- Ten a year, for a thruster's steering linkage in sea water.
- The guide swings on a pivot shaft and leads a slider along an arc. Datum: the arc's centre, which lies on the pivot axis; angles rise from that axis.
- Shaft: 8 mm, tied by two 3 mm spring pins square to it, 69 and 79 mm from the datum. Shaft and pins are stainless steel, and bond the guide to the vehicle's anodes.
- Fixed bearing flanges, up to 18 mm across, leave 63.5 to 84.4 mm free.
- Slider: 8.9 mm thick, between radii 65 and 81.5. Its rollers, 7.4 mm across and 5.9 mm long, sit on both sides at radius 73.5, at 28° in mid-position. Its tail ends 5° below them.
- Travel: ±17°, with hard stops at ±18°. At the lower stop the tail is 6.5 mm above the pivot axis.
- Straps across the mouth: M2.5 screws at 48.8°, radii 67.1 and 79.4.
- Torque about the pivot: 5.5 N m, peak 11.
- Students read the slider's angle to a degree.

The slider needs a flank on each side and a track for its rollers. A 21 mm wide guide with a 9 mm channel gives both: two 6 mm cheeks, each with a 7.5 mm slot for one roller. The slot's ends are the stops at ±18°.

The channel's floor lies 5 mm above the pivot axis, 1.5 mm under the tail at the lower stop and 1 mm over the shaft's bore. The guide ends at 51°, which keeps about 14 mm of the slider between the cheeks at 17°. The cheeks join only at the boss, so the mouth has holes for the straps' screws.

It is milled from 6061-T6: profile and slots from the sides, then the channel. The boss is 20.7 mm long, and shallow recesses in its ends clear the fixed flanges. Thirty-five grooves, 0.3 mm deep and one degree apart, cross the outer face from 11 to 45°. They are all alike, so on their own up to 17 of them, 1.4 mm apart, would have to be counted off, and an angle would easily be misread by a degree. The cheeks' sides therefore have a 2 mm high 0 at 28° and a 1 mm dot at every fifth degree to each side of it, engraved 0.2 mm deep at radius 79.4, between the slot and the grooves. No groove is more than two from a mark.

The model, in build123d:

```python
"""Graduated guide. With a tick for each degree of the slide, read against the head of the screw that holds the slider's rollers."""

from math import cos, degrees, hypot, radians, sin, sqrt
from build123d import *

LEAD_IN = 0.3
BLOCK_R = 74
PIVOT_D = 8
PIN_D = 3
PIN_RS = (BLOCK_R - 5, BLOCK_R + 5)
ARC_IN, ARC_R, ARC_OUT = 65, 73.5, 81.5  # inner face, middle of the slot, outer face
GUIDE_W, CHANNEL_W, GUIDE_END = 21, 9, 51
BOSS_L, BOSS_TOP, BOSS_ROUND, BOSS_FILLET = 20.7, 8.5, 8, 3.2
SEAT_D, RECESS_D, RECESS_H = 10.4, 18.4, 0.45  # seats for the bearings' inner rings, and recesses that clear their flanges
CHANNEL_FLOOR = 5
CHANNEL_CORNER = 1.6  # round corners at the channel's floor
SLOT_W = 7.5
SLOT_CORNER = 2.5  # round corners at the slot's foot
TAIL_ANGLE = 28
TILT, STOP = 17, 18  # the slider's travel to each side; the slots end one degree further
TICK_D, TICK_DEPTH = 1, 0.3  # the degree scale
MARK_R, MARK_DEPTH, DOT_D = 79.4, 0.2, 1  # a 0 and dots on the cheeks' sides, from which the ticks are counted
ZERO_H, ZERO_W, ZERO_LINE = 2, 1.3, 0.4
ROLLER_D = 7.4
STRAP_ANGLE, STRAP_INSET = 48.8, 2.1  # the straps' screws, from the guide's outer and inner face
STRAP_RS = (ARC_OUT - STRAP_INSET, ARC_IN + STRAP_INSET)
DOWN = (Align.CENTER, Align.CENTER, Align.MAX)
CUT = Mode.SUBTRACT


def polar(r, angle):
    return r * cos(radians(angle)), r * sin(radians(angle))


def lead_in(d, size=LEAD_IN):
    """The chamfer at the mouth of a bore, at each current location."""
    Cone(d / 2, d / 2 + size, size, align=DOWN, mode=CUT)


def near(points, x, y):
    return min(points, key=lambda v: hypot(v.X - x, v.Y - y))


def guide_outline():
    inner, outer, bottom = BLOCK_R - BOSS_L / 2, BLOCK_R + BOSS_L / 2, -GUIDE_W / 2
    heel, shelf = (inner, sqrt(ARC_IN**2 - inner**2)), (sqrt(ARC_OUT**2 - BOSS_TOP**2), BOSS_TOP)
    with BuildSketch(mode=Mode.PRIVATE) as outline:
        with BuildLine():
            Polyline(heel, (inner, bottom), (outer, bottom), (outer, BOSS_TOP), shelf)
            RadiusArc(shelf, polar(ARC_OUT, GUIDE_END), -ARC_OUT)
            Line(polar(ARC_OUT, GUIDE_END), polar(ARC_IN, GUIDE_END))
            RadiusArc(polar(ARC_IN, GUIDE_END), heel, ARC_IN)
        make_face()
        fillet(near(outline.vertices(), *shelf), BOSS_FILLET)
        fillet(outline.vertices().sort_by(Axis.Y)[-2:], 1)
    return outline.sketch


def slot_outline():
    foot = polar(ARC_R, TAIL_ANGLE - STOP)[1] - ROLLER_D / 2
    with BuildSketch(mode=Mode.PRIVATE) as slot:
        SlotArc(CenterArc((0, 0), ARC_R, 0, TAIL_ANGLE + STOP - degrees((SLOT_W - ROLLER_D) / 2 / ARC_R)), SLOT_W)
        with Locations((ARC_R, foot)):
            Rectangle(ARC_R, ARC_R, align=(Align.CENTER, Align.MAX), mode=CUT)
        fillet(slot.vertices().group_by(Axis.Y)[0], SLOT_CORNER)
    return slot.sketch


STRAP_HOLES = [polar(r, STRAP_ANGLE) for r in STRAP_RS]


def make_curved_guide():
    with BuildPart() as guide:
        extrude(Plane.XZ * guide_outline(), GUIDE_W / 2, both=True)
        fillet(guide.edges().filter_by(Axis.X).group_by(Axis.Z)[0], BOSS_ROUND)
        extrude(Plane.XZ * slot_outline(), GUIDE_W / 2, both=True, mode=CUT)
        with BuildSketch(Plane.YZ):
            with Locations((0, CHANNEL_FLOOR + ARC_R / 2)):
                RectangleRounded(CHANNEL_W, ARC_R, CHANNEL_CORNER)
        extrude(amount=2 * ARC_R, mode=CUT)
        with Locations(Rot(0, -GUIDE_END, 0)), Locations(*[Location((ARC_R, s * CHANNEL_W / 2, 0), (45, 0, 0)) for s in (-1, 1)]):  # the mouth leads the slider in
            Box(2 * (ARC_OUT - ARC_IN), LEAD_IN * sqrt(2), LEAD_IN * sqrt(2), mode=CUT)
        for s in (-1, 1):
            end = Location((BLOCK_R + s * BOSS_L / 2, 0, 0), (0, s * 90, 0))
            with BuildSketch(end):
                Circle(RECESS_D / 2)
                Circle(SEAT_D / 2, mode=CUT)
            extrude(amount=-RECESS_H, mode=CUT)
            with Locations(end):
                Hole(PIVOT_D / 2, BOSS_L)
                lead_in(PIVOT_D)
        with Locations(*[(r, 0, CHANNEL_FLOOR) for r in PIN_RS]):
            Hole(PIN_D / 2, GUIDE_W)
        with Locations(*[Location((x, 0, z), (90, 0, 0)) for x, z in STRAP_HOLES]):
            Hole(2.5 / 2)
    return guide.part


TICKS = [polar(ARC_OUT + TICK_D / 2 - TICK_DEPTH, TAIL_ANGLE + k) for k in range(-TILT, TILT + 1)]

with BuildPart() as guide:
    add(make_curved_guide())
    with Locations(*[Location((x, 0, z), (90, 0, 0)) for x, z in TICKS]):
        Hole(TICK_D / 2)
    for s in (-1, 1):
        with BuildSketch(Plane.XZ.offset(s * GUIDE_W / 2)):
            with Locations(polar(MARK_R, TAIL_ANGLE)):  # the 0 at mid-position
                SlotOverall(ZERO_H, ZERO_W, rotation=TAIL_ANGLE)
                SlotOverall(ZERO_H - 2 * ZERO_LINE, ZERO_W - 2 * ZERO_LINE, rotation=TAIL_ANGLE, mode=CUT)
            with Locations(*[polar(MARK_R, TAIL_ANGLE + k) for k in range(-15, 16, 5) if k]):  # a dot at every fifth degree
                Circle(DOT_D / 2)
        extrude(amount=-s * MARK_DEPTH, mode=CUT)

result = guide.part
```
